Needed: the worm for a snow blower's auger drive, 300 a year.

It sits on a 25 h6 shaft that turns at 1,373 rpm, and drives a bronze wheel at 10:1. The wheel has 20 teeth of module 4, left hand, and its axis is 62 mm from the worm's. Normal running is well below the limit, but a jammed auger puts 400 N m on the wheel for a moment.

Two angular contact bearings, 25 x 52 x 15, stand against the worm's ends, 84 mm apart. Their inner rings are 33.6 mm outside. The worm has to go into the housing through the front bearing's 52 mm seat. It runs in oil.

Ten to one on 20 teeth means two starts. The 62 mm centres then go with a 42.5 mm pitch diameter, which makes the worm 50.5 mm over its thread, just small enough to pass the 52 mm seat.

At 400 N m the wheel pushes along the worm with 400 / 0.0407 = 9,800 N. The ends are therefore ground square and bear straight on the bearings' inner rings, through 32 mm hubs that stay clear of the outer rings. The thread takes the middle 52 mm.

Sliding on bronze wants a hard, smooth flank. The worm is turned and threaded from 16MnCr5, case hardened to 60 HRC, then ground in its bore and polished on its flanks.

A 5 mm cross hole for a pin goes through the front hub, 34 mm from the middle, away from the thread. The pin carries 40 / 0.025 = 1,600 N on each side, before losses.

The part in build123d (millimetres):

```python
"""Worm. Left-handed, two starts. After hardening, its bore and ends are ground and its flanks polished to Ra 0.4."""

import math
from build123d import *

SHAFT = 25
WORM_MODULE = 4
WORM_STARTS = 2
WORM_D = 42.5
WORM_ANGLE = math.degrees(math.asin(WORM_STARTS * WORM_MODULE / WORM_D))
WORM_LEAD = WORM_STARTS * math.pi * WORM_MODULE / math.cos(math.radians(WORM_ANGLE))
WORM_HALF, WORM_THREAD, WORM_HUB, WORM_PIN_AT = 42, 26, 32, -34  # the pin lies in the front hub, where the shaft hardly bends


def polar(radius, angle, centre=(0, 0)):
    return centre[0] + radius * math.cos(math.radians(angle)), centre[1] + radius * math.sin(math.radians(angle))


def heading(a, b):
    return math.degrees(math.atan2(b[1] - a[1], b[0] - a[0]))


class Outline(BaseSketchObject):
    """A polygon; a corner (x, y, r) is rounded with r."""

    def __init__(self, *corners, mode=Mode.ADD):
        runs = []
        for before, corner, after in zip(corners[-1:] + corners[:-1], corners, corners[1:] + corners[:1]):
            p, radius = Vector(*corner[:2]), corner[2] if len(corner) > 2 else 0
            u, v = (Vector(*before[:2]) - p).normalized(), (Vector(*after[:2]) - p).normalized()
            half = math.acos(max(u.dot(v), -1)) / 2
            leg = radius / math.tan(half)
            runs.append([p + u * leg, p + (u + v).normalized() * (radius / math.sin(half) - radius), p + v * leg] if radius else [p])
        edges = []
        for run, following in zip(runs, runs[1:] + runs[:1]):
            if len(run) == 3:
                edges.append(Edge.make_three_point_arc(*run))
            if (following[0] - run[-1]).length > 1e-6:
                edges.append(Edge.make_line(run[-1], following[0]))
        face = Face(Wire(edges))
        super().__init__(face if face.normal_at().Z > 0 else -face, mode=mode)


def rod(start, end, diameter, edge=0, mode=Mode.ADD):
    """A cylinder by its ends, the far one rounded with edge, into the part in hand."""
    way = Vector(end) - Vector(start)
    cylinder = Solid.make_cylinder(diameter / 2, way.length, Plane(start, z_dir=way))
    add(cylinder.fillet(edge, [cylinder.edges().sort_by(Axis(start, way))[-1]]) if edge else cylinder, mode=mode)


def turned(*profile):
    """A round piece about z from its half section (radius, z, and a fillet's radius)."""
    with BuildPart() as piece:
        with BuildSketch(Plane.XZ):
            Outline(*profile)
        revolve(axis=Axis.Z)
    return piece.part


def runs(wheels):
    """The straight runs (from, to, heading) of a belt that goes anticlockwise round wheels (x, y, r); a negative r presses from outside."""
    found = []
    for a, b in zip(wheels, wheels[1:] + wheels[:1]):
        way = heading(a, b) - math.degrees(math.asin((b[2] - a[2]) / math.dist(a[:2], b[:2])))
        found.append((polar(a[2], way - 90, a), polar(b[2], way - 90, b), way))
    return found


def worm_groove(module, diameter, lead, starts, backlash, left=False):
    """One turn of a worm's groove, which begins on the +x side at z = 0."""
    half = lambda r: lead / starts / 4 + backlash / 2 + (r - diameter / 2) * math.tan(math.radians(20))
    root, top = diameter / 2 - 1.25 * module, diameter / 2 + module + 0.5
    section = Face(Wire.make_polygon([(root, 0, -half(root)), (top, 0, -half(top)), (top, 0, half(top)), (root, 0, half(root))]))
    return Solid.sweep(section, Wire([Edge.make_helix(lead, lead, diameter / 2, lefthand=left)]), is_frenet=True)


def worm_blank(stock=0):
    """stock stands on its ends, which are ground."""
    r, top, hub, end = SHAFT / 2 + 0.01, WORM_D / 2 + WORM_MODULE, WORM_HUB / 2, WORM_HALF + stock
    half = [(r, WORM_HALF - 0.5), (r + 0.5 + stock, end), (hub - 0.5 - stock, end), (hub, WORM_HALF - 0.5), (hub, WORM_THREAD), (top - 3, WORM_THREAD), (top, WORM_THREAD - 3)]
    return turned(*half, *[(radius, -z) for radius, z in half[::-1]])


groove = worm_groove(WORM_MODULE, WORM_D, WORM_LEAD, WORM_STARTS, 0, left=True)
with BuildPart() as worm:
    add(worm_blank())
    for k in range(-4, 3):
        add(Pos(0, 0, k * WORM_LEAD / WORM_STARTS) * groove, mode=Mode.SUBTRACT)
    rod((-SHAFT, 0, WORM_PIN_AT), (SHAFT, 0, WORM_PIN_AT), 5, mode=Mode.SUBTRACT)

result = worm.part
```
